The rear of a walk-behind glazing robot is a narrow spine that carries the steered drive wheel. This part ties the steering housing into the spine, once near its bottom and once near its top.

- Side plates: two, 12 mm thick, inner faces 106 mm apart, centred on the steering axis.
- Steering housing: upright steel tube, 95 mm outside, on that axis, with a bearing seat in each end.
- End plate: its front face is 108 mm behind the axis. The straight part of the spine begins 222 mm ahead of it.
- The two levels are 200 mm apart, the lower one 350 mm above the ground.
- Braking puts 3.3 kN on the ground at the wheel. The wheel also carries about 9 kN upright.
- Outdoor use, wet floors.
- 400 a year.

Braking sets the load. With 3.3 kN at the ground and the levels at 350 and 550 mm, the lower plate takes 3.3 x 550 / 200 = 9.1 kN.

A flat plate welded to both sides and round the housing does this with one laser cut. It fills the bay: 330 mm long, 106 wide and 10 thick. The hole is 95.4 mm, so the housing slips in before welding.

That leaves only 5.3 mm of plate on each side of the housing. Even if just the 95 mm beside the housing carried the force, the shear would be 9.1 kN / (2 x 95 x 10) = 5 N/mm², so plain S235 is ample. The bearing seats are bored after welding, because the heat so close to the housing will pull it.

CAD program (build123d, mm):

```python
"""Spine plate."""

from math import acos, atan2, cos, degrees, dist, radians, sin, tan
from typing import NamedTuple
from build123d import *

SLIP = 0.4  # play of a part that is welded into a cut hole
MAST_HALF = 65
MAST_T = 12
MAST_IN = MAST_HALF - MAST_T
MAST_HEEL_X = 1690
TAIL_X = 2030
SPINE_T = 10
STEER_X = 1912
STEER_HOUSING_D = 95


def step(start, length, angle):
    return start[0] + length * cos(radians(angle)), start[1] + length * sin(radians(angle))


def bearing_of(a, b):
    return degrees(atan2(b[1] - a[1], b[0] - a[0]))


class Around(NamedTuple):
    """An outline wraps round this circle."""

    x: float
    y: float
    r: float


def outline(*nodes):
    """A face through corners taken anticlockwise: (x, y) sharp, (x, y, r) rounded, or Around a circle."""
    runs = []
    for a, b in zip(nodes, nodes[1:] + nodes[:1]):
        ra, rb = (n.r if isinstance(n, Around) else 0 for n in (a, b))
        out = bearing_of(a, b) - degrees(acos((ra - rb) / dist(a[:2], b[:2])))
        runs.append([Vector(step(a, ra, out)), Vector(step(b, rb, out))])
    ways = [(end - start).normalized() for start, end in runs]
    edges = []
    for k, node in enumerate(nodes):
        if len(node) == 3:
            if not isinstance(node, Around):
                back = node[2] * tan(radians(ways[k - 1].get_angle(ways[k])) / 2)
                runs[k - 1][1] -= ways[k - 1] * back
                runs[k][0] += ways[k] * back
            edges.append(Edge.make_tangent_arc(runs[k - 1][1], ways[k - 1], runs[k][0]))
    return Face(Wire(edges + [Edge.make_line(*run) for run in runs]))


def holes(d, *places):
    with Locations(*places):
        Circle(d / 2, mode=Mode.SUBTRACT)


with BuildPart() as part:
    with BuildSketch():
        add(outline((MAST_HEEL_X - STEER_X, -MAST_IN), (TAIL_X - SPINE_T - STEER_X, -MAST_IN), (TAIL_X - SPINE_T - STEER_X, MAST_IN), (MAST_HEEL_X - STEER_X, MAST_IN)))
        holes(STEER_HOUSING_D + SLIP, (0, 0))
    extrude(amount=SPINE_T)

result = part.part
```
